- Sits on a switch's square shaft and plugs into a driver in the cabinet door. It locks the door except at 0.
- Datum: shaft's axis and door's outer face, z = 0, outward positive; switch at 0.
- Shaft: 8 mm square, ends at z 1.3. The coupler is set along it by gauge.
- Driver: core 20.4 to 20.8 across, with side slots to radius 14.7. At their mouth, z -15, they are 7.0 wide (right) and 5.5 (left), narrowing 0.5° a side. From z 13 a pocket 14 wide.
- Funnel behind the door: mouth 38, lip hole 21, lip slots 7.9 (right) and 6.4 (left). The lip's front is at z -18.5 to -20.5, depending on the sheet.
- The door may stand 3 mm nearer or farther and 5 mm out of line; the free shaft hangs 4 mm low.
- Loads: 20 N m, and 200 N from the lip, outward.
- Yearly: 10,000.

Nose, wings and square socket come out of one die in zinc; milling them from solid would cost too much at 10,000 a year.

- **Nose:** 7 mm across, so the funnel catches it up to (38 - 7)/2 = 15.5 mm off the axis. Sag and door error add up to 9 mm.
- **Wings:** 6.5 and 5 mm wide. The wider one cannot enter the 5.5 mm slot, which bars a half-turn error. Each carries 20/0.024 = 833 N, and bends at its root with 833 × 2/(14 × 5²/6) = 29 MPa.
- **Wing position:** their backs lie 3.5 mm before the lip with the thinnest sheet, so a door 3 mm farther out still locks. With the thickest, a pulled door moves 5.5 mm, and 8.5 of the wings' 14 mm stay in the driver.
- **Socket:** drafted from 8.65 mm at the mouth; at the shaft's end 0.16 mm of play is left. It runs 7 mm deeper, for setting to the gauge. An M5 set screw then holds it.

The 20 mm body is thickest at the parting behind the wings, and narrows both ways.

The part in CadQuery (millimetres):

```python
"""Coupler. The pointed nose finds the funnel, the plain length behind it centres, and two unequal wings let the door shut one way only.

Here z = 0 lies 17 mm outside the door's outer face: add 17 to get the brief's z.
"""

import cadquery as cq

DRAFT = 0.5
SHAFT = 8
SOCKET = SHAFT + 0.65
COUPLER_D, COUPLER_TAIL, COUPLER_TIP, COUPLER_SCREW_Z = 20, -44, -3.5, -38.5
WING_R, WING_Z, WING_L, WINGS = 14, -32, 14, (6.5, 5)


def block(x, w, h, z0, z1, r=0):
    """Drafted rib, pad or pocket, w x h at z0."""
    plan = cq.Sketch().rect(w, h)
    if r:
        plan = plan.vertices().fillet(r)
    return cq.Workplane("XY", origin=(x, 0, z0)).placeSketch(plan).extrude(z1 - z0, taper=DRAFT)


def set_screw_hole(z):
    """M5, from below."""
    return cq.Workplane("XZ", origin=(0, 0, z)).circle(2.5).extrude(2 * SHAFT)


tapped = True

r = COUPLER_D / 2
coupler = (
    cq.Workplane("XZ")
    .polyline([(0, COUPLER_TAIL), (r - 0.2, COUPLER_TAIL), (r, WING_Z), (r - 0.2, COUPLER_TIP - 9), (3.5, COUPLER_TIP), (0, COUPLER_TIP)])
    .close()
    .revolve(360, (0, 0), (0, 1))
)
for side, wing in zip((1, -1), WINGS):
    rib = block(side * (WING_R - 4), 8, wing, WING_Z, WING_Z + WING_L)
    coupler = coupler.union(rib.faces(">Z").edges().chamfer(1.2))
coupler = coupler.cut(block(0, SOCKET, SOCKET, COUPLER_TAIL, COUPLER_TIP - 5, r=0.5))
if tapped:
    coupler = coupler.cut(set_screw_hole(COUPLER_SCREW_Z))

result = coupler
```
